The electronics of a robot joint sit under a plastic cap on a cast housing. The joint between cap and housing slopes at 30 degrees, so its rim is an ellipse. This part seals it.

- Housing rim: 178 × 205.5 mm outside, 168 × 194 mm inside, flat.
- Cap: its flat edge covers the whole rim. A lip inside it, 166.8 × 192.6 mm, reaches down into the housing.
- The cap rests on three posts, which leave 2 mm between the two faces whatever the screws' torque.
- Splash and rain, IP54. The cap is taken off for service and put back.
- Nothing may show outside the rim.
- Quantity: 80 a year.

Three posts fix the gap at 2 mm, so the seal has to fill it with little force: the cap is plastic and is held at only three points. Closed-cell foam, 3 mm thick, is squeezed by a third and follows the unevenness of a printed edge. Solid rubber would need far more force between the screws.

The ring is 177 × 202.4 mm outside, which keeps it 0.5 to 1.6 mm inside the rim's edge, also when it bulges a little. Inside it is 168 × 195 mm. In the rim's plane that clears the cap's lip by at least 0.6 mm. But the lip stands along the joint's axis, 30 degrees off the foam's square edge, so over the foam's 3 mm it shifts 3 × tan 30° = 1.7 mm up the slope. At the upper end only 1.2 mm is free: laid in the middle of the rim, the foam is 0.5 mm in the lip's way and is dragged down as the cap goes on. So the sheet must have a self-adhesive back, and the ring is stuck to the cap's edge, round the lip, before the cap goes on. There the lip takes up 192.6 + 1.7 = 194.3 mm of the 195 mm, and so places the ring along the slope. Across the slope it leaves 0.6 mm a side, and the rim's edge is only 0.5 mm away, so there the ring must be centred by eye, or it could show outside. About 4 mm of width is left to seal.

It is laser-cut flat from sheet, since the sloping rim is itself flat. No tool is needed for an ellipse of this size.

The part in CadQuery (millimetres):

```python
"""Large cap gasket. Lies on the housing's slanted rim; its long axis is y."""

from math import cos, radians
import cadquery as cq

CAP_SLANT = 30
GASKET = 3
d, wall = 178, 5

stretch = 1 / cos(radians(CAP_SLANT))
gasket = (
    cq.Workplane("XY")
    .ellipse(d / 2 - 0.5, (d / 2 - 0.5) * stretch - 1)
    .ellipse(d / 2 - wall, (d / 2 - wall) * stretch + 0.5)
    .extrude(GASKET)
)

result = gasket
```
